One M6 screw has to hold a keyed hub on the tail of a motor shaft, and its head is too small to reach the hub. The part wanted spreads the load. Datum: the hub's rear face.

- Hub: 16 mm bore with a 0.3 mm chamfer, a 5 mm keyway that reaches 10.3 mm from the axis, flat face out to 15 mm radius.
- Shaft: its tip lies 1 mm in front of the datum and must stay untouched; its M6 thread is 16 mm deep and opens in a 60° centre, 8 mm across.
- Screw: M6 x 16, class 8.8, head 10 mm across, about 9 kN of tension; at least 7 mm of thread must engage.
- A sensor board with a 26 mm hole surrounds it, from 1 to 2.6 mm behind the datum.
- It turns at 2,000 rpm, dry, about 100 °C.
- 3,000 a year.

The disc is loaded as a small plate: the head presses near the middle and the hub supports the rim. With 9 kN, the mean load radius at 4.2 mm and the support at 9.7 mm, a section across the diameter sees 15.8 Nm. At 4.5 mm thickness, less the hole, its modulus is 52 mm³, so the stress is about 300 MPa. Free-cutting steel would be near its yield; 42CrMo4 in tempered bar yields above 650 MPa.

A diameter of 22 mm gives 2.7 mm of contact beyond the hub's chamfer, 0.7 mm at the keyway, and leaves 2 mm to the board. The hole is 6.6 mm, a normal clearance for M6. The screw still enters the shaft by 16 - 4.5 - 1 = 10.5 mm, of which the centre takes 1.7 mm.

It is turned and drilled on the bar, then parted off. The outer rear edge has a 0.5 mm chamfer.

The model, in build123d:

```python
"""End disc."""

from build123d import *

CLEAR = {3: 3.4, 4: 4.5, 5: 5.5, 6: 6.6, 8: 9}  # ISO 273, medium
END_DISC_D = 22
END_DISC_T = 4.5


def section(points, plane=Plane.XZ):
    """A closed outline; a third number rounds that corner. On the default plane the points are (radius, z)."""
    with BuildSketch(plane) as sketch:
        Polygon(*[p[:2] for p in points], align=None)
        for x, y, *radius in points:
            if radius:
                fillet(sketch.vertices().sort_by_distance((x, y, 0))[0], radius[0])
    return sketch.sketch


END_DISC_RIM = [(END_DISC_D / 2 - 0.5, END_DISC_T), (END_DISC_D / 2, END_DISC_T - 0.5), (END_DISC_D / 2, 0)]
half_section = section([(CLEAR[6] / 2, 0), (CLEAR[6] / 2, END_DISC_T - 0.3), (CLEAR[6] / 2 + 0.3, END_DISC_T), *END_DISC_RIM])

with BuildPart() as part:
    revolve(half_section, Axis.Z)

result = part.part
```
